Please close off the back of a walking robot's knee actuator. The plugs there face the other leg, so they get knocked when the knees meet or the robot falls.

Take the actuator's flat rear face as zero, with its axis as centre. The rear cap is 75.6 mm across. Two M2.5x16 screws can pass through it at a radius of 35.5 mm, at 135° and 315° clockwise from the cable's side, seen from behind; they need 4 mm of thread in the housing, which starts 10 mm ahead of zero. The thigh's metal frame begins 23 mm ahead of zero. The surrounding skin leaves a round opening of 47.3 mm radius.

One 4.5 mm cable arrives from above, crosses that radius about 10 mm ahead of zero, and slopes rearward to its plug. Behind zero there is 50 mm of free space. The outside is painted to match the skin. Quantity: 200 a year.

The job is a cup that guards plugs and can be replaced after a fall. At 200 a year a mould isn't worth its price, so I print it in PA12 powder, which is tough and needs no supports.

The radius is 46 mm, 1.3 mm inside the opening in the skin. The skirt reaches 22 mm forward and stops 1 mm short of the frame. The closed end stands 9 mm behind the actuator. Walls are 2.2 mm, and the outer edge is rounded by 5 mm so that the other knee slides off it.

Two posts, 8.2 mm across, run from the end wall to the actuator's face and carry the clamping force. The screw heads sit deep inside them, on 2 mm of nylon, so 16 mm screws still reach 4 mm into the housing and nothing sticks out.

A slot 18 mm wide, open at the skirt's front edge, lets the cup slide on over the plugged cable.

The model, in build123d:

```python
"""Knee boss."""

from dataclasses import dataclass
from functools import cache
from math import cos, radians, sin
from build123d import *

CLEAR = {2: 2.2, 2.5: 2.8, 3: 3.4, 4: 4.5, 5: 5.5, 6: 6.6}  # clearance holes
SINK = {2: 4.2, 2.5: 5.2, 3: 6.2, 4: 7.5, 5: 9.5}  # counterbores for ISO 4762 heads
WALL = 2.2  # printed covers


@dataclass(frozen=True)
class Actuator:
    """One actuator size. Its axis is z, the link that it drives lies on z = 0, depths count from there."""

    name: str
    collar_d: float  # the black band in front of the clamp
    collar_end: float
    seat_d: float  # gripped by the clamp
    flat: float  # axis to its four flats; any of them keys it in the clamp cap
    body_end: float
    length: float
    thread_d: float  # of the ring that clamps the output bearing
    bearing: tuple  # crossed rollers, RA5008 or RAU4005: bore, outside, width
    bearing_top: float
    gear_d: float
    gear_len: float
    ring_teeth: int
    ring_mouth_d: float  # clears the carrier's front plate and the output bearing's inner ring
    fast_face: float  # tooth width of the two stages next to the motor; the output stage takes the rest of the ring
    gear_pin: tuple  # diameter and length of the three pins that key ring gear and stator
    stator_d: float
    gap_d: float
    stack_top: float
    stack: float
    winding: float
    rotor_bore: float
    rotor_bearing: tuple  # bore, outside, width
    disc_d: float  # of the rotor's encoder disc
    tracks: tuple  # radii of its master and nonius track: 32 and 31 pole pairs
    tube_bore: float
    tube_head_d: float
    hex_af: float
    head_d: float  # of the output flange
    pilot_d: float
    circle: float  # of the twelve output screws
    first_hole: float
    dowel_angle: float
    dowel: float
    screw: float  # output and clamp screws
    cap_screw: float
    cap_screw_r: float
    board_d: float
    socket_r: float  # axis to the mouths of the two lead sockets
    lead_d: float
    pin_d: float  # of the three phase pins
    pin_r: float
    bridge_r: float  # the transistors lie between this radius and the pins
    clamp_r: float
    clamp_w: float
    clamp_span: float
    clamp_pitch: float
    clamp_ear: float
    clamp_screw_len: float
    hub_d: float  # of a link, inside its split collar
    hub_len: float
    guard_d: float  # of that collar
    lug: float  # degrees that the collar's stop lug spans, from its split
    finger: tuple  # the fixed stop that it meets: from and to, in degrees from the middle of the clamp cap
    rated: float  # N m
    peak: float
    speed: float  # degrees a second, unloaded on a full pack


LARGE = Actuator(
    "Large", collar_d=80, collar_end=5, seat_d=76, flat=36.8, body_end=58, length=68, thread_d=70,
    bearing=(50, 66, 8), bearing_top=4.5, gear_d=65, gear_len=15, ring_teeth=144, ring_mouth_d=60, fast_face=2.4, gear_pin=(4, 6),
    stator_d=64, gap_d=46, stack_top=31, stack=23, winding=2.5, rotor_bore=39, rotor_bearing=(12, 21, 5), disc_d=44, tracks=(20.37, 16.37),
    tube_bore=10.4, tube_head_d=24, hex_af=19, head_d=57, pilot_d=51, circle=43, first_hole=15, dowel_angle=0, dowel=3,
    screw=4, cap_screw=2.5, cap_screw_r=35.5, board_d=67, socket_r=15, lead_d=4.5, pin_d=1.7, pin_r=29.6, bridge_r=20,
    clamp_r=45.5, clamp_w=32, clamp_span=84, clamp_pitch=20, clamp_ear=8, clamp_screw_len=14,
    hub_d=62, hub_len=17.5, guard_d=79, lug=11, finger=(-16, 16), rated=30, peak=90, speed=630)
KNEE_FACE_X = 25
FRAME_W = 40  # thigh frame
BOSS_R = 46
BOSS_FACE = -52
Z = Vector(0, 0, 1)
FAR = 400  # deep enough to pass through any piece


def level(z):
    return Plane.XY.offset(z)


def polar(r, angle):
    return r * cos(radians(angle)), r * sin(radians(angle))


def outline(plane, *points):
    """A polygon; a third number rounds that corner."""
    with BuildSketch(plane) as sketch:
        Polygon(*[p[:2] for p in points], align=None)
        for p in points:
            if len(p) > 2:
                fillet(sketch.vertices().sort_by_distance((p[0], p[1], 0))[0], p[2])
    return sketch.sketch


def panel(plane, u0, u1, v0, v1, r=0):
    return outline(plane, *[(u, v, r) if r else (u, v) for u, v in ((u0, v0), (u1, v0), (u1, v1), (u0, v1))])


def lathe(*points, plane=Plane.XY, mode=Mode.ADD):
    """Revolves (radius, z) about the plane's normal."""
    section = Plane(plane.origin, x_dir=plane.x_dir, z_dir=-plane.y_dir)
    revolve(outline(section, *points), Axis(plane.origin, plane.z_dir), mode=mode)


def pegs(points, way, d, length, mode=Mode.ADD):
    add([Solid.make_cylinder(d / 2, length, Plane(Vector(p), z_dir=way)) for p in points], mode=mode)


def drill(points, way, d, depth=FAR):
    pegs(points, way, d, depth, Mode.SUBTRACT)


def screw_holes(seats, way, m, grip, sink=FAR, d=None):
    """Clearance holes under the heads' seats, counterbores over them; way points to the heads."""
    drill(seats, -way, CLEAR[m], grip)
    if sink:
        drill(seats, way, d or SINK[m], sink)


def cap_points(a, angles, z):
    return [(*polar(a.cap_screw_r, t), z) for t in angles]


CAP_SPARE = (135, 315)


def lid(a, r, depth, skirt):
    """A printed cover on an actuator's rear cap: radius, depth behind the cap."""
    back, edge = -a.length - depth, min(depth + skirt - 1, 5)
    with BuildPart() as part:
        lathe((0, back), (r, back, edge), (r, skirt - a.length), (r - WALL, skirt - a.length), (r - WALL, back + WALL, max(edge - WALL, 0.3)), (0, back + WALL))
        pegs(cap_points(a, CAP_SPARE, -a.length), -Z, SINK[a.cap_screw] + 3, depth - 1)
        screw_holes(cap_points(a, CAP_SPARE, -a.length - 2), -Z, a.cap_screw, 2)
    return part.part


@cache
def make_knee_boss():
    """Over the knee actuator's rear; the lead enters at +x.

    z counts from the link that the actuator drives: its rear face, the brief's zero, lies at z = -68, and +z points ahead."""
    a = LARGE
    with BuildPart() as part:
        add(lid(a, BOSS_R, KNEE_FACE_X - a.length - BOSS_FACE, a.length - KNEE_FACE_X - FRAME_W / 2 - 1))
        extrude(panel(level(0), 30, FAR, -9, 9), -KNEE_FACE_X - 37.5, mode=Mode.SUBTRACT)
    return part.part


result = make_knee_boss()
```
